Two folding arms of a toy drone hinge on a trough-shaped cross member. This part closes the trough and keeps the two detent springs seated.

Requirements, from the middle of the trough's underside, x along it, y to the rear, z up:
- Trough: rim at z = 11, 12.8 mm wide inside, walls 1.1 mm thick.
- Hinge axes at x = ±37; an arm eye of 10.5 mm radius turns about each.
- Each detent is a leaf 1.5 mm thick with a 3.2 mm hole at x = ±10.5. It lies on a bed at z = 2.2 that ends at x = ±15.6. When an arm moves, its root lifts with about 18 N.
- Under each hole the bed has a ribbed socket that grips a 3.1 mm pin, from z = 2.2 down to 0.
- 1.7 mm screws come up from below at x = ±10.5 and reach z = 6.
- Eight motor leads leave upward within x = ±5, from y = 2 forward.
- A frame passes over the middle at z = 12.3.
- 100,000 a year.

Closing the trough, seating the springs and joining the unit can all be done by one ABS moulding, a flat plate 1.05 mm thick with everything else hanging from it.

At x = ±10.5 a boss reaches down to the top of the detent and goes on as a 3.1 mm spigot through its hole into the ribbed socket. The press fit holds the bench-built unit together. Later the screws from below bite in the same bosses and take the 18 N. A thin foot beside each boss runs out to x = 15.6, right above the edge of the bed, so the root cannot rock.

Short lips, 1.2 mm deep, find the trough's walls with 0.1 mm to spare. The ends are hollowed to 10.95 mm radius round the arm eyes.

The leads get an 11 mm wide notch, open to the front. The plate stays whole behind it, and the trough's walls need no gap. The top ends at z = 12.05, under the frame.

The part in build123d (millimetres):

```python
"""Cross cover."""

import math
from build123d import *

PLATE = 1.05
DRAFT, BORE_DRAFT = 1.0, 0.55
PILOT = 1.3
BOSS = 3.8
HINGE_X = 37.0
EYE_R = 10.5
BEAM_HALF, BEAM_HIGH, BASE_HIGH, BEAM_SCREW_X = 7.5, 11.0, 3.7, 10.5
COVER_NOTCH = (5.5, 3.0)  # half width and rear end: the leads rise through the cover, so the cross member's walls run on unbroken
SPIGOT_D = 3.1
DETENT_ROOT = 15.6


def outline(*points):
    return Face(Wire.make_polygon([(x, y, 0) for x, y in points]))


def oblong(x0, x1, y0, y1, r=0):
    face = outline((x0, y0), (x1, y0), (x1, y1), (x0, y1))
    return face.fillet_2d(r, face.vertices()) if r else face


def prism(sketch, z0, z1, mode=Mode.ADD, on=Plane.XY, draft=DRAFT, edge=0):
    """Extrudes the sketch from z0 to z1 of the plane, narrowing by the draft on the way; edge rounds the far rim."""
    for face in sketch.faces():
        face, way = face if face.normal_at().Z > 0 else -face, (0, 0, abs(z1 - z0))
        solid = Solid.extrude_taper(face, way, draft) if draft else Solid.extrude(face, way)
        if edge:
            solid = solid.fillet(edge, solid.faces().sort_by(Axis.Z)[-1].edges())
        add(on.offset(z0).location * (solid if z1 > z0 else solid.mirror(Plane.XY)), mode=mode)


def posts(places, z0, z1, d, mode=Mode.ADD, on=Plane.XY, draft=DRAFT):
    """Round bosses or cored holes, d across at z0 and narrowing toward z1."""
    high = abs(z1 - z0)
    tip = d / 2 - high * math.tan(math.radians(draft))
    across = on.x_dir * 0.8 + on.y_dir * 0.6  # keeps the round face's seam clear of ribs and walls
    for x, y in places:
        foot = Plane(on.from_local_coords((x, y, z0)), across, on.z_dir * (z1 - z0))
        add(Solid.make_cone(d / 2, tip, high, foot) if draft else Solid.make_cylinder(d / 2, high, foot), mode=mode)


def holes(places, z0, z1, d, on=Plane.XY, draft=0):
    posts(places, z0, z1, d, Mode.SUBTRACT, on, draft)


BEAM_SCREWS = [(side * BEAM_SCREW_X, 0) for side in (-1, 1)]
HINGES = [(-HINGE_X, 0), (HINGE_X, 0)]

with BuildSketch(mode=Mode.PRIVATE) as plan:
    Rectangle(2 * HINGE_X - 14, 2 * BEAM_HALF - 0.2)
    with Locations(*HINGES):
        Circle(EYE_R + 0.45, mode=Mode.SUBTRACT)
    add(oblong(-COVER_NOTCH[0], COVER_NOTCH[0], -2 * BEAM_HALF, COVER_NOTCH[1], 1.5), mode=Mode.SUBTRACT)
with BuildPart() as cover:
    prism(plan.sketch, BEAM_HIGH, BEAM_HIGH + PLATE, draft=0)
    posts(BEAM_SCREWS, BEAM_HIGH, BASE_HIGH, BOSS + 0.6)
    posts(BEAM_SCREWS, BASE_HIGH, 0.2, SPIGOT_D, draft=0)
    for way in (1, -1):  # a foot holds the detent's root down; lips find the walls
        prism(oblong(*sorted((way * (BEAM_SCREW_X + 1), way * DETENT_ROOT)), -0.6, 0.6), BEAM_HIGH, BASE_HIGH)
        for y in (BEAM_HALF - 1.7, 1.7 - BEAM_HALF):
            prism(oblong(*sorted((way * 14, way * 23)), y - 0.5, y + 0.5), BEAM_HIGH, BEAM_HIGH - 1.2)
    holes(BEAM_SCREWS, 0.2, BEAM_HIGH - 3, PILOT + 0.05, draft=BORE_DRAFT)

result = cover.part
```
